Design the contact piece for the two arcing fingers in each pole of a 690 V, three-pole circuit breaker. These fingers make first and break last, and so spare the silver faces of the others.

- Finger: a flat face 8 mm wide and 30 mm long. Its neighbours are 1 mm away.
- Fixed side, in one plane: a silver pad 15 mm high, a gap of 1.5 mm, then an arcing pad 11 mm high.
- Closed, the finger leans 7° with its lower end foremost, and must touch near the middle of the silver pad.
- As the breaker opens, the finger straightens to just past parallel. The contact must roll about 13 mm upward and part on the arcing pad.
- The arc then runs on upward along the finger.
- Contact force is about 100 N; the breaker interrupts up to 50 kA.
- 24,000 a year.

This piece has two jobs: to roll the contact from one pad to the other, and to survive the arc at the end. Tungsten-copper is chosen for the second. It is pressed from powder with its crown, sintered and infiltrated, then brazed to the finger.

The roll sets the crown. The finger turns through almost 8°, or 0.134 rad, while the contact has to climb about 13 mm; that asks for a radius of about 100 mm, and the face has 107 mm. So large a radius also crosses the 1.5 mm gap between the pads without a jolt.

The crest, 3.7 mm thick, lies 17 mm above the lower end. Closed, the tip touches about 3 mm above that end; it parts close to the crest. The remaining 9 mm give the arc's root tungsten-copper to run up on.

At 27 mm long the tip leaves 1.5 mm of the finger's face free at each end. It is as wide as the finger, 8 mm.

The part in CadQuery (millimetres):

```python
"""Arcing tip."""

import cadquery as cq

UPPER_Z = 239
FINGER_T = 8
PAD_FACE, WIPE = 247, 3
ARC_Z = 253.5
low = (WIPE - 0.6, UPPER_Z - 6)
crest = (WIPE + 0.7, ARC_Z - 3.5)
top = (WIPE + 0.2, ARC_Z + 6.5)

face = [(PAD_FACE + thickness, z) for thickness, z in (low, crest, top)]
result = (
    cq.Workplane("YZ")
    .moveTo(*face[2])
    .lineTo(PAD_FACE, top[1])
    .lineTo(PAD_FACE, low[1])
    .lineTo(*face[0])
    .threePointArc(face[1], face[2])
    .close()
    .extrude(FINGER_T / 2, both=True)
)
```
